Five keys on a wheelchair's hand control need a weatherproof cover that passes each press to a switch.

- The control's lid is 2.5 mm thick. Its five round openings are 9.8 mm across: one in the middle, the others 13 mm to either side and 7.5 mm ahead of and behind it.
- The circuit board's top face is 6.1 mm below the lid's underside. The switches stand 5 mm tall on it, one under each opening.
- The board is bare 18 mm either side and 13.5 mm ahead of and behind the middle.
- Lamps at 24 mm either side must stay uncovered.
- Water may stand on the lid. Users may have weak or gloved fingers, so the keys must be easy to find by touch.
- 250 a year; a small, simple mould is acceptable.

One sheet under the lid with all five keys on it seals better than five separate caps. I make it 42 × 33 mm, which covers every opening and misses the lamps, and bond its edge to the lid's underside. EPDM stands weather well and is pressed in a simple shut mould.

The sheet is only 0.9 mm thick so that it gives under a light press. Each key is 9 mm across at its root and tapers slightly, leaving 0.4 mm or more round it in the opening. It ends 1.6 mm above the lid with a 1 mm rounded edge, so a finger finds it.

The sheet's underside is 5.2 mm above the board, 0.2 clear of the switches, so no key is held down at rest. Four small feet, 5.2 mm long, stand on the bare places of the board. They keep the sheet up against the lid while a key is pressed.

The part in build123d (millimetres):

```python
"""Key mat. The brief's middle lies at x = 0, y = 11.5; z = 0 is the sheet's underside, and the keys point to +z."""

from build123d import *

POD_WALL = 2.5
KEYS_Y, KEY_D = 11.5, 9
KEYS = {"slower": (13, KEYS_Y - 7.5), "faster": (-13, KEYS_Y - 7.5), "horn": (0, KEYS_Y), "drive": (-13, KEYS_Y + 7.5), "lift": (13, KEYS_Y + 7.5)}
UP = (Align.CENTER, Align.CENTER, Align.MIN)
DOWN = (Align.CENTER, Align.CENTER, Align.MAX)
KEY_MAT_T, KEY_H, KEY_GAP = 0.9, 5, 0.2
KEY_MAT_FEET = [(x, KEYS_Y + y) for x in (-18, 18) for y in (-13.5, 13.5)]

with BuildPart() as part:
    with BuildSketch():
        with Locations((0, KEYS_Y)):
            RectangleRounded(42, 33, 3)
    extrude(amount=KEY_MAT_T)
    with Locations(*KEYS.values()):
        Cone(KEY_D / 2, KEY_D / 2 - 0.2, POD_WALL + 2.5, align=UP)
    fillet(part.edges().group_by(Axis.Z)[-1], 1)
    with Locations(*KEY_MAT_FEET):
        Cone(1.3, 1.6, KEY_H + KEY_GAP, align=DOWN)  # feet on the board

result = part.part
```
